This is the pressure case of an electrolytic capacitor. Datum: its axis and the underside of its floor. Outside it must be 76.2 mm across and 142 mm high, with a flat floor.

Inside stands a wound roll of 610 g, 68.4 mm across and 117 mm high, with a 12 mm centre hole. Hold its foot against 10 g sideways and take its heat through the floor.

The cover is 73.2 mm across, with its underside at 131.4 mm; leave at least 9 mm between it and the roll. Its 45° seat ends at 135.2 mm. Above that, a ledge at 138.8 mm carries an O-ring, 68 mm bore and 2.5 mm cord, which you squeeze to 2 mm. The cover must be locked in for good.

A vent opens at about 8 bar. The rim also carries a 1,250 N clamp. The electrolyte is glycol-based. Yearly number: 3,000.

Aluminium 1050 flows well enough to be impact extruded in one blow, which forms a thick floor, a centre peg and a thin wall together. Nothing inside may undercut the punch, so the groove and rim are rolled afterwards.

The wall is 1.2 mm: at 8 bar it sees 0.8 x 36.9/1.2 = 25 MPa, and the clamp adds under 5 MPa. The floor is 4 mm, at about 45 MPa.

A 12 mm peg, 16 mm high and pointed over its last 4 mm, enters the roll's hole. The wall thickens by 2.4 mm towards the floor, so the bore narrows to 69 mm and guides the roll's foot.

The groove at 132.8 mm gives the cover a 45° seat. With its rounded bottom it is 1.5 mm deep and leaves 70.7 mm for the roll to pass. The rim turns in to 66 mm, right across the O-ring. Its hold above 8 bar needs a burst test.

The part in FreeCAD (millimetres):

```python
"""Can."""

import math

import FreeCAD as App
import Part
from FreeCAD import Vector

CASE_D, CASE_L = 76.9, 143.2  # standard case, over the sleeve
SLEEVE_T = 0.35
DISC_T = 0.5
FLOOR_R, RIM_R = 2, 2.4
WALL, FLOOR_T, MOUTH_D = 1.2, 4, 66  # floor and rim must outlast the vent
HEEL_W, HEEL_H, PUNCH_R = 2.4, 14, 1  # the wall thickens toward the floor and guides the roll's foot
PEG_L, PEG_POINT, PEG_TIP_D = 16, 4, 7  # a pointed peg on the floor and one on the cover hold the roll by its mandrel hole
GROOVE_DROP, GROOVE_V, GROOVE_R = 9.2, 2.2, 1.6  # 90 degree groove; a cable tie round the can spans it
WINDING_BORE = 12
CAN_D, CAN_H = CASE_D - 2 * SLEEVE_T, CASE_L - 2 * SLEEVE_T - DISC_T
GROOVE_Z = CAN_H - GROOVE_DROP


def rounded_face(corners):
    """The face in the XZ plane with these corners, each given as x, z and fillet radius."""
    points = [Vector(x, 0, z) for x, z, _ in corners]
    ends, arcs = [], []
    for i, (_, _, radius) in enumerate(corners):
        p = points[i]
        if not radius:
            ends.append((p, p))
            arcs.append(None)
            continue
        back = (points[i - 1] - p).normalize()
        ahead = (points[(i + 1) % len(points)] - p).normalize()
        half = back.getAngle(ahead) / 2
        start = p + back * (radius / math.tan(half))
        end = p + ahead * (radius / math.tan(half))
        middle = p + (back + ahead).normalize() * (radius / math.sin(half) - radius)
        ends.append((start, end))
        arcs.append(Part.Arc(start, middle, end).toShape())

    edges = []
    for i, arc in enumerate(arcs):
        if arc:
            edges.append(arc)
        edges.append(Part.LineSegment(ends[i][1], ends[(i + 1) % len(ends)][0]).toShape())
    return Part.Face(Part.Wire(edges))


def can_outline():
    """The closed can seen from the side, from the axis out."""
    r = CAN_D / 2
    return rounded_face([
        (0, 0, 0),
        (r, 0, FLOOR_R),
        (r, GROOVE_Z - GROOVE_V, GROOVE_R),
        (r - GROOVE_V, GROOVE_Z, GROOVE_R),
        (r, GROOVE_Z + GROOVE_V, GROOVE_R),
        (r, CAN_H, RIM_R),
        (0, CAN_H, 0),
    ])


def skin(outside, inside, top_d):
    """The round shell between two outlines, with an opening at the top."""
    axis = Vector(0, 0, 1)
    shell = outside.revolve(Vector(), axis, 360).cut(inside.revolve(Vector(), axis, 360))
    return shell.cut(Part.makeCylinder(top_d / 2, CAN_H, Vector(0, 0, CAN_H / 2)))


def can_room():
    """The room in the can, over the thick floor with its peg and heel."""
    bore, peg, tip = CAN_D / 2 - WALL, WINDING_BORE / 2, FLOOR_T + PEG_L
    groove = GROOVE_V + WALL * (math.sqrt(2) - 1)  # keeps the wall thickness along the groove
    return rounded_face([
        (0, tip, 0),
        (PEG_TIP_D / 2, tip, 0),
        (peg, tip - PEG_POINT, 0),
        (peg, FLOOR_T, PUNCH_R),
        (bore - HEEL_W, FLOOR_T, PUNCH_R),
        (bore, FLOOR_T + HEEL_H, 0),
        (bore, GROOVE_Z - groove, GROOVE_R - WALL),
        (bore - groove, GROOVE_Z, GROOVE_R + WALL),
        (bore, GROOVE_Z + groove, GROOVE_R - WALL),
        (bore, CAN_H - WALL, RIM_R - WALL),
        (0, CAN_H - WALL, 0),
    ])


result = skin(can_outline(), can_room(), MOUTH_D)
Part.show(result)
```
